- Passes a servo's motion to a pin in a claw finger. Servo and finger turn about different, parallel axes.
- Datum: the servo's shaft axis. The finger's pivot is 6.7 mm to the left and 7.6 mm ahead.
- The pin, an M3 screw, stands 3 mm to the left and 19.5 mm ahead of the finger's pivot when the claw is shut. It swings with the finger from 3° past shut to 68° open.
- The servo's one-armed horn has a 6.9 mm hub and screw holes at 5.6, 8.5, 11.5 and 14.5 mm radius, for 1.4 mm tapping screws. Between the horn's arm and the servo's case there are 3.3 mm.
- Stall torque: 0.18 N m.
- Pupils should see the motion. Every gram hangs at the end of an arm.
- Yearly need: 2,000.

Because the axes differ, the pin's distance from the servo shaft changes as the claw moves. It is 28.6 mm at both ends of travel and 29.9 mm in between. A round eye would jam, so the lever ends in a short slot. Its end centres lie at 28.1 and 30.3 mm, at least 0.4 mm beyond what the pin needs, and it is 3.2 mm wide for the M3 screw.

The lever is laser-cut from 2.5 mm clear acrylic, which leaves 0.8 mm to the servo's case. It is 9 mm wide, with 2.9 mm of wall round the slot. At stall the pin pushes with 180 / 28.6 = 6.3 N, and the section at the outer horn screw bends at about 2.6 MPa.

A 13 mm boss surrounds the 7.1 mm bore for the horn's hub. The 1.1 mm pilots use the innermost and outermost holes of the horn, which spreads the torque over 8.9 mm.

The model, in FreeCAD:

```python
"""Claw lever. Screwed to the claw servo's horn; its slot drives the pin in the left finger."""

import FreeCAD as App
import Part
from FreeCAD import Vector

SHEET = 2.5
M3_HOLE = 3.2
HORN_HOLES = (5.6, 8.5, 11.5, 14.5)
HORN_BORE, HORN_PILOT = 7.1, 1.1  # in the plate that a horn drives
ARM_HORN_SCREWS = (HORN_HOLES[0], HORN_HOLES[3])
DRIVE_BOSS_R = 6.5
LEVER_SLOT, LEVER_END_R = (28.1, 30.3), 4.5


def slot(x1, x2, r):
    """A slot along x, with its end centres at x1 and x2, as thick as the sheet."""
    wire = Part.Wire([
        Part.LineSegment(Vector(x1, -r, 0), Vector(x2, -r, 0)).toShape(),
        Part.Arc(Vector(x2, -r, 0), Vector(x2 + r, 0, 0), Vector(x2, r, 0)).toShape(),
        Part.LineSegment(Vector(x2, r, 0), Vector(x1, r, 0)).toShape(),
        Part.Arc(Vector(x1, r, 0), Vector(x1 - r, 0, 0), Vector(x1, -r, 0)).toShape(),
    ])
    return Part.Face(wire).extrude(Vector(0, 0, SHEET))


lever = Part.makeCylinder(DRIVE_BOSS_R, SHEET)
lever = lever.fuse(slot(0, LEVER_SLOT[1], LEVER_END_R)).removeSplitter()
lever = lever.cut(Part.makeCylinder(HORN_BORE / 2, SHEET))
lever = lever.cut(slot(LEVER_SLOT[0], LEVER_SLOT[1], M3_HOLE / 2))
for r in ARM_HORN_SCREWS:
    lever = lever.cut(Part.makeCylinder(HORN_PILOT / 2, SHEET, Vector(r, 0, 0)))

result = lever
Part.show(result)
```
